- Joins two shoulder servos to the lower link of a picking arm, and turns through 135°.
- Datum: centre of the shoulder axis; x along the link, y along the axis, mm.
- Servo horns: flat faces at y = ±48.1, 26 across, eight M2.5 threads on a 22 circle, and a raised centre 10 across and 2 high. Before they are fixed to the robot, the servos can move toward each other by 3 in all.
- Link: two bars end at x = 49, each with M4 threads at z = ±5.5; the bars' middles are at y = ±17.
- Parked, the arm rests on a pad at x = 47, z = -17, with 25 N.
- Torque: 5 N m with the arm stretched; 10.6 N m from each servo at stall.
- 20 a year, indoors with drips.

Both servos must drive one stiff piece, so I bend a U from 4 mm 5052 aluminium. Its legs lie flat on the horns, 96.2 mm apart inside, and its web fills the space from x = 45 to the bars at 49.

The raised centres sit in 10 mm holes. They would stop the servos going in if the U were closed round them, but the servos go in one at a time: each has at least 3 mm of room to pass inside its leg, and then moves out into the hole. So the legs need neither slots nor spreading.

The strip is 34 mm wide, which puts its lower edge at z = -17, right on the parking pad. At double stall, each leg's full section sees 10,600/(4 × 34²/6) = 14 MPa. The web works harder, because it twists between each leg and its bar: 10,600/(0.31 × 34 × 4²) = 63 MPa in shear. 5052-H32 yields at about 110 MPa in shear, so it holds. Each horn screw then passes on 10.6/(8 × 0.011) = 120 N, held by friction.

The blank is laser-cut. Horn and bar holes are drilled, and the centre holes reamed in line, after bending, because the bends alone wouldn't align the two legs. It is anodised black.

The model, in build123d:

```python
"""Shoulder fork."""

import math
from build123d import *

CLEAR = {2: 2.4, 2.5: 2.9, 3: 3.4, 4: 4.5, 5: 5.5}
BEND_R = {2: 2.5, 3: 4, 4: 5}  # inner radius for each thickness of aluminium sheet


def corners(x, y):
    return [(x, y), (-x, y), (-x, -y), (x, -y)]


def polar(radius, angle):
    return radius * math.cos(math.radians(angle)), radius * math.sin(math.radians(angle))


def circle_of(diameter, count, start=0):
    return [polar(diameter / 2, start + k * 360 / count) for k in range(count)]


LARGE_SERVO = (33.5, 58.5, 44, 13.75, (12, 38), 16)
HORN_PROUD = 2.6
HORN_PILOT = 10
HORN_SCREWS = circle_of(22, 8)
HORN_ROOM = 3  # a fork is this much wider than what it holds: it passes the raised centre and moves over on to it
FORK_T = 4
SHOULDER_Y = (LARGE_SERVO[2] + HORN_ROOM) / 2
ELBOW_HALF = LARGE_SERVO[2] / 2 + HORN_PROUD
SHOULDER_HALF = SHOULDER_Y + ELBOW_HALF
SHOULDER_FORK, SHOULDER_FORK_W = 45, 34
BAR_T = 10
BAR_END_SCREW = 5.5
BAR_Y = LARGE_SERVO[2] / 2 - BAR_T
UP = (0, 0, 1)
LEFT = (-1, 0, 0)
UNDER = (Align.CENTER, Align.CENTER, Align.MAX)


def at(x, y, z, out=UP):
    """A place on a face, with its z pointing out of the face."""
    return Location(Plane((x, y, z), x_dir=(0, 1, 0) if abs(out[0]) > 0.9 else (1, 0, 0), z_dir=out))


def bore(d, depth):
    Cylinder(d / 2, depth, align=UNDER, mode=Mode.SUBTRACT)


def holes(points, d):
    with Locations(*points):
        Circle(d / 2, mode=Mode.SUBTRACT)


def bent_section(middle, t, radius=None):
    """Sheet of thickness t along its middle line, bent at this inner radius."""
    with BuildSketch() as section:
        with BuildLine():
            FilletPolyline(*middle, radius=(radius or BEND_R[t]) + t / 2)
        trace(line_width=t)
    return section.sketch


def fork(near, far, web, width, web_holes, d):
    """A U with its legs' inner faces at y = -near and far; the axis is y, and the web stands at x = web."""
    legs = (-near - FORK_T / 2, far + FORK_T / 2)
    section = bent_section([(-width, legs[0]), (web + FORK_T / 2, legs[0]), (web + FORK_T / 2, legs[1]), (-width, legs[1])], FORK_T)
    with BuildPart() as bracket:
        extrude(section, amount=width, both=True)
        with BuildSketch(Plane.XZ):
            Circle(width / 2)
            Rectangle(2 * web, width, align=(Align.MIN, Align.CENTER))
            holes([(0, 0)], HORN_PILOT)
        extrude(amount=near + far, both=True, mode=Mode.INTERSECT)
        with Locations(*[at(web, y, z, LEFT) for y, z in web_holes]):
            bore(d, FORK_T)
    return bracket.part


BAR_END_HOLES = corners(BAR_Y + BAR_T / 2, BAR_END_SCREW)

with BuildPart() as bracket:  # each servo is screwed to its leg first, and only then fixed to the robot
    add(fork(SHOULDER_HALF, SHOULDER_HALF, SHOULDER_FORK, SHOULDER_FORK_W, BAR_END_HOLES, CLEAR[4]))
    with Locations(*[at(x, side * (SHOULDER_HALF + FORK_T), z, (0, side, 0)) for side in (-1, 1) for x, z in HORN_SCREWS]):
        bore(CLEAR[2.5], FORK_T)

result = bracket.part
```
